A servo for model cars needs a place on one long side for an eight-letter name. The lettering isn't settled, so leave a blank raised place for each letter.

It goes on a flat nylon face. Measured from the servo's bottom edge, the flat runs from 1 to 5.6 mm in height, and it is 37.5 mm long between the rounded corners. Nothing may stand more than 2 mm off the face. It gets handled and rubbed, sees dust and -10 to 60 °C, and carries no load. Quantity: 3,000 a year.

Eight loose letters would be slow to place in line, so one backing strip, glued on, carries a pad for each. It is 30 × 4 mm and 0.5 mm thick, which leaves margin on the flat and gives the glue its full area.

The pads rise another 1 mm, for 1.5 mm in all. They are 3.225 mm wide, with gaps of 0.6 mm. Their corners have a 0.6 mm radius and their top edges a 0.35 mm bevel, so fingers and cloths don't catch on them.

All eight are equal because the name isn't settled. A pad 1.4 mm wide, cut to suit an I, would be only 0.7 mm wide between its bevels, too narrow for most other letters. Equal pads fill the 30 mm and leave each letter a top 2.5 mm wide.

The strip is moulded in ABS, which takes glue and print well. With a flat back and every detail on the front, the mould parts at the back face and needs no slides.

CAD program (CadQuery, mm):

```python
"""Side badge. The glued back is z = 0; x = 0 is the middle of the flat, and y = 0 lies 3.4 mm above the servo's bottom edge."""

import cadquery as cq

# x at the start and the end of each pad: all 3.225 wide and 0.6 apart, to take any letter
BADGE_PADS = ((-14.2, -10.975), (-10.375, -7.15), (-6.55, -3.325), (-2.725, 0.5), (1.1, 4.325), (4.925, 8.15), (8.75, 11.975), (12.575, 15.8))
BADGE_W = 4
BADGE_T = 1.5
BADGE_BACK_T = 0.5
BADGE_R = 0.6
BADGE_BEVEL = 0.35


def rounded_plate(start, end, z, thickness):
    return (
        cq.Workplane("XY")
        .box(end - start, BADGE_W, thickness, centered=(False, True, False))
        .edges("|Z")
        .fillet(BADGE_R)
        .translate((start, 0, z))
    )


x0, x1 = BADGE_PADS[0][0], BADGE_PADS[-1][1]
badge = rounded_plate(x0, x1, 0, BADGE_BACK_T)
for start, end in BADGE_PADS:
    badge = badge.union(rounded_plate(start, end, BADGE_BACK_T, BADGE_T - BADGE_BACK_T))

result = badge.faces(">Z").edges().chamfer(BADGE_BEVEL)
```
